A toy bull's neck and horns are posed by hand and must stay put. This part is riveted to a plate and carries half of such a hinge.

- Datum: the hinge axis, and the plane square to it where the two halves meet.
- The plate lies along one side, parallel to the axis and 6 mm from it; for two of the six its face is level with the axis. Two rivets enter it 12 and 24 mm from the axis, in the meeting plane, through a 6 mm layer.
- The other half has 16 radial V teeth between radii 3.5 and 5.8 mm, on a springing leaf like this part's. Their valleys lie up to 0.4 mm behind the meeting plane; their crests are cut to a 2° slope and stand at most 0.32 mm out of it, at the leaf's free end. The other half turns within 6 mm of the axis.
- One rivet with a 6.8 mm shank holds both halves, 12 mm in all, and doesn't stretch.
- Holes: 7 mm, counterbored 9.2 × 2 mm at outer faces.
- Steps of 22.5°; hold at least 0.008 N m; many clicks by a child's hand.
- At most 12 mm wide.
- 120,000 a year.

Since the rivet doesn't give, the teeth can ride over each other only if the lugs themselves spring, each by its share. A slit 1.1 mm wide runs in behind the teeth and past the hole's centre, and leaves a leaf about 1.5 mm thick. The leaf bends some 2.5° for each click. Its crests slope by 2°, rising toward the free end, so that two bent leaves pass.

Sixteen teeth give the 22.5° steps. I expect about 0.02 N m of hold, to be tested. ABS bends this little without trouble, and moulding forms teeth and slit together; the slit and the rivet holes need slides.

The lug fills only its own side of the meeting plane. Beyond it the body is cut away to 6.2 mm from the axis, so the other half turns freely. The base is 6 mm thick and 11.8 mm wide, with its two rivet holes counterbored on both faces and a round end.

The part in CadQuery (millimetres):

```python
"""Hinge mount. Two rivet holes along y and a toothed lug about z, which lies under z = 0."""

import math
import cadquery as cq

PITCH = 12
THICK = 6  # one layer
PLAY = 0.2  # between neighbours
EDGE = (PITCH - PLAY) / 2  # hole centre to edge
HOLE = 7
CBORE, CBORE_DEEP = 9.2, 2
LEAD_IN = 0.2
ROUND = 0.4  # outside edges
DRAFT = 0.6
MARK_DEEP = 0.1
LUG_TEETH, LUG_RISE, LUG_RELIEF = 16, 0.4, 0.45
LUG_LEAN = 2
CLICK = 360 / LUG_TEETH
SLIT_AT, SLIT, SLIT_PAST = 2.5, 1.1, 3.4  # under the teeth, wide, past the hole's centre
MOUNT_MARK, MOUNT_MARKS = 2.2, [(-18, -4), (-18, 4), (-7.8, 4.3)]  # ejector pads on the hinge mounts
SLOPE = math.tan(math.radians(DRAFT))


def socket(thick=THICK):
    """A rivet hole about z through a layer that is centred on the origin, counterbored on both faces."""
    face, floor = thick / 2, round(thick / THICK) * THICK / 2 - CBORE_DEEP
    mouth = CBORE / 2
    half = [(HOLE / 2, floor), (mouth, floor), (mouth, face - LEAD_IN), (mouth + 2 * LEAD_IN, face + LEAD_IN), (0, face + LEAD_IN)]
    return (
        cq.Workplane("XZ")
        .polyline([(r, -z) for r, z in half[::-1]] + half)
        .close()
        .revolve(360, (0, 0, 0), (0, 1, 0))
    )


def tooth_ring(inner, outer, rise, base):
    """Radial V teeth that rise and fall about z = 0; a like ring turned over about y fits into them."""
    reach = outer + 0.5
    turns = [math.radians(CLICK / 4 + k * CLICK / 2) for k in range(2 * LUG_TEETH)]
    rim = [cq.Vector(reach * math.cos(a), reach * math.sin(a), rise * reach / outer * (-1) ** k) for k, a in enumerate(turns)]
    foot = [cq.Vector(p.x, p.y, -base) for p in rim]
    facets = [foot]
    for k in range(len(rim)):
        facets += [[cq.Vector(0, 0, 0), rim[k - 1], rim[k]], [rim[k], rim[k - 1], foot[k - 1], foot[k]]]
    faces = [cq.Face.makeFromWires(cq.Wire.makePolygon(f, close=True)) for f in facets]
    band = cq.Workplane("XY", origin=(0, 0, -2 * base)).circle(outer).circle(inner).extrude(4 * base)
    return cq.Workplane(obj=cq.Solid.makeSolid(cq.Shell.makeShell(faces))).intersect(band)


def lug_teeth():
    """Click teeth whose crests rise from the root of the leaf to its tip: two rings nest on their flanks, and pass when both leaves bend."""
    lean = math.radians(LUG_LEAN)
    top = cq.Plane(origin=(-SLIT_PAST, 0, 0), xDir=(0, 1, 0), normal=(-math.sin(lean), 0, math.cos(lean)))
    below = cq.Workplane(top).rect(4 * PITCH, 4 * PITCH).extrude(-PITCH)
    return tooth_ring(HOLE / 2, EDGE - 0.1, LUG_RISE, LUG_RELIEF + 0.2).intersect(below)


def lug_slit():
    """The slit that lets a lug spring when its teeth ride over; it opens toward +x."""
    long = 2 * PITCH
    return (
        cq.Workplane("XZ", origin=(0, EDGE + 1, 0))
        .polyline([
            (-SLIT_PAST, -SLIT_AT - SLIT / 2),
            (long, -SLIT_AT - SLIT / 2 - long * SLOPE),
            (long, -SLIT_AT + SLIT / 2 + long * SLOPE),
            (-SLIT_PAST, -SLIT_AT + SLIT / 2),
        ])
        .close()
        .extrude(2 * (EDGE + 1))
        .edges("|Y")
        .edges("<X")
        .fillet(SLIT / 2 - 0.1)
    )


last = -2 * PITCH


def outline(z):
    """The leaf and its round lug at a height, drawn in by the draft with sharp corners."""
    inset = z * SLOPE
    radius = THICK - inset
    return (
        cq.Workplane("XY", origin=(0, 0, z))
        .moveTo(last - PITCH + inset, -radius)
        .lineTo(0, -radius)
        .threePointArc((radius * math.sqrt(0.5), radius * math.sqrt(0.5)), (-math.sqrt(radius**2 - inset**2), -inset))
        .lineTo(last - PITCH + inset, -inset)
        .close()
        .val()
    )


end = (  # what the round end leaves off
    cq.Workplane("XY")
    .box(PITCH, 3 * THICK, 2 * PITCH)
    .translate((last - PITCH / 2, 0, 0))
    .cut(cq.Workplane("XZ", origin=(last, 1.5 * THICK, 0)).circle(EDGE + 0.05).extrude(3 * THICK))
)
room = (  # room for the other lug
    cq.Workplane("XY", origin=(0, 0, PITCH))
    .rect(2 * (THICK + PLAY + PITCH * SLOPE), 2 * PITCH)
    .extrude(-PITCH - LUG_RELIEF, taper=DRAFT)
)
mount = (
    cq.Workplane(obj=cq.Solid.makeLoft([outline(0), outline(EDGE)], True))
    .faces(">Z")
    .edges()
    .fillet(ROUND)
    .mirror("XY", union=True)
    .cut(end)
    .cut(room)
    .cut(socket(2 * EDGE))
    .union(lug_teeth())
    .cut(lug_slit())
)
for k in (1, 2):
    mount = mount.cut(socket().rotate((0, 0, 0), (1, 0, 0), 90).translate((-k * PITCH, -THICK / 2, 0)))
marks = cq.Workplane("XZ").pushPoints(MOUNT_MARKS).circle(MOUNT_MARK / 2).extrude(MARK_DEEP + EDGE * SLOPE)

result = mount.cut(marks)
```
